We need the larger gear for the open drive train of a solar toy rover. Children push it on and off its shaft by hand.

- Shaft: hexagon, 4.4 mm across flats. Spacer sleeves, or on two of the four a pinion's hub in front, bear on both faces; all are about 7 mm in diameter.
- Mates: acetal pinions of 12 teeth, module 1, 20°, profile shift +0.1, at 16 mm centres. Ours has 20 teeth. One of the four instead meets a 22-tooth acetal gear at 21 mm.
- Taking our front face as zero, the mating teeth begin 2.1 mm behind it. The pinion's flange begins 5.3 mm behind it.
- The shaft runs 19 mm above the floor; keep at least 7 mm clear.
- Worst tooth force is 4.8 N, with the wheels held. It runs dry, with some dust.

Four per rover, three yellow and one black: 800,000 a year.

The load is small. With 2.3 mm of shared tooth width, 4.8 N gives about 7 MPa, so ABS is strong enough, and it runs dry against acetal better than against itself.

The gear is injection moulded. A 1.4 mm shroud of 11 mm radius covers the tooth tips at 10.8 mm. It takes the gate and the parting line, so the 3 mm wide teeth lie wholly in one mould half and carry no flash. The shroud stays 0.7 mm clear of the mating teeth, and 8 mm remains to the floor.

The back is cored 2.6 mm deep between hub and rim, which leaves a rim of about 1.45 mm under the teeth and avoids sink. A ring groove and four curved pockets, 0.6 mm deep, mark the front.

The hexagon bore is 0.06 mm easy. Ribs 1 mm long on three flats are 0.05 mm tight, so it grips yet a child can push it on. Both ends have a lead-in.

CAD program (CadQuery, mm):

```python
"""Gear wheel. Teeth behind a shroud, whose face (z = 0) has a ring groove and four curved pockets."""

from math import acos, cos, degrees, pi, radians, sin, sqrt, tan
import cadquery as cq

CRUSH, EASE = 0.05, 0.06  # push fits, 20 to 30 N: tight across short ribs, which are trimmed in the tool, and easy between them
RIB_W, RIB_L = 0.9, 1
HEX = 4.4
MODULE, SHIFT = 1, 0.1
WHEEL_TEETH = 20
WHEEL_R, WHEEL_FACE, WHEEL_SHROUD = 11, 3, 1.4


def polar(radius, angle):
    return radius * cos(radians(angle)), radius * sin(radians(angle))


def level(z):
    return cq.Workplane("XY", origin=(0, 0, z))


def sector(inner, outer, start, end):
    """A piece of a ring."""
    middle = (start + end) / 2
    return (
        level(0)
        .moveTo(*polar(inner, start))
        .threePointArc(polar(inner, middle), polar(inner, end))
        .lineTo(*polar(outer, end))
        .threePointArc(polar(outer, middle), polar(outer, start))
        .close()
    )


def gear_outline(plane, module, teeth, shift):
    """Involute teeth of 20 degrees with 0.2 modules of backlash a pair, the first on +x."""
    pitch, pressure, addendum = module * teeth / 2, radians(20), 0.9
    base, tip, root = pitch * cos(pressure), pitch + module * (addendum + shift), pitch - module * (1.25 - shift)
    foot = max(base, root)

    def half_angle(radius):
        roll = acos(min(base / radius, 1))
        return degrees((pi / 2 + 2 * shift * tan(pressure) - 0.1) / teeth + tan(pressure) - pressure - tan(roll) + roll)

    middle = (foot + tip) / 2
    outline = plane.moveTo(*polar(root, -half_angle(foot)))
    for k in range(teeth):
        angle = 360 * k / teeth
        if foot > root:
            outline = outline.lineTo(*polar(foot, angle - half_angle(foot)))
        outline = (
            outline
            .threePointArc(polar(middle, angle - half_angle(middle)), polar(tip, angle - half_angle(tip)))
            .lineTo(*polar(tip, angle + half_angle(tip)))
            .threePointArc(polar(middle, angle + half_angle(middle)), polar(foot, angle + half_angle(foot)))
        )
        if foot > root:
            outline = outline.lineTo(*polar(root, angle + half_angle(foot)))
        if k < teeth - 1:
            outline = outline.lineTo(*polar(root, angle + 360 / teeth - half_angle(foot)))
    return outline.close()


def hexagon_bore(across_flats, bottom, top, ribs):
    """A push-fit hexagon hole with a lead-in at each open end; its ribs begin at this height."""
    r = across_flats / sqrt(3)
    bore = level(bottom).polygon(6, 2 * (across_flats + EASE) / sqrt(3)).extrude(top - bottom)
    # a rib on every other flat
    bore = bore.cut(
        level(ribs)
        .polarArray((across_flats - CRUSH + RIB_W) / 2, 30, 360, 3)
        .rect(RIB_W, RIB_W)
        .extrude(RIB_L)
    )
    for end, way in ((bottom, 1), (top, -1)):
        lead_in = (
            cq.Workplane("XZ")
            .polyline([(0, end), (r + 0.1, end), (r - 0.5, end + way * 0.5), (0, end + way * 0.5)])
            .close()
            .revolve(360, (0, 0, 0), (0, 1, 0))
        )
        bore = bore.union(lead_in)
    return bore


back = -WHEEL_SHROUD - WHEEL_FACE
wheel = level(0).circle(WHEEL_R).extrude(-WHEEL_SHROUD).faces(">Z").edges().fillet(0.4)
wheel = wheel.union(gear_outline(level(-WHEEL_SHROUD), MODULE, WHEEL_TEETH, -SHIFT).extrude(-WHEEL_FACE))
wheel = wheel.cut(level(back).circle(7.2).circle(3.7).extrude(WHEEL_FACE - 0.4))  # cored behind
wheel = wheel.cut(level(0).circle(8.2).circle(7.2).extrude(-0.6))
for angle in (0, 90, 180, 270):
    wheel = wheel.cut(sector(4.7, 5.8, angle - 30, angle + 30).extrude(-0.6))
wheel = wheel.cut(hexagon_bore(HEX, back, 0, -WHEEL_SHROUD / 2 - RIB_L))

result = wheel
```
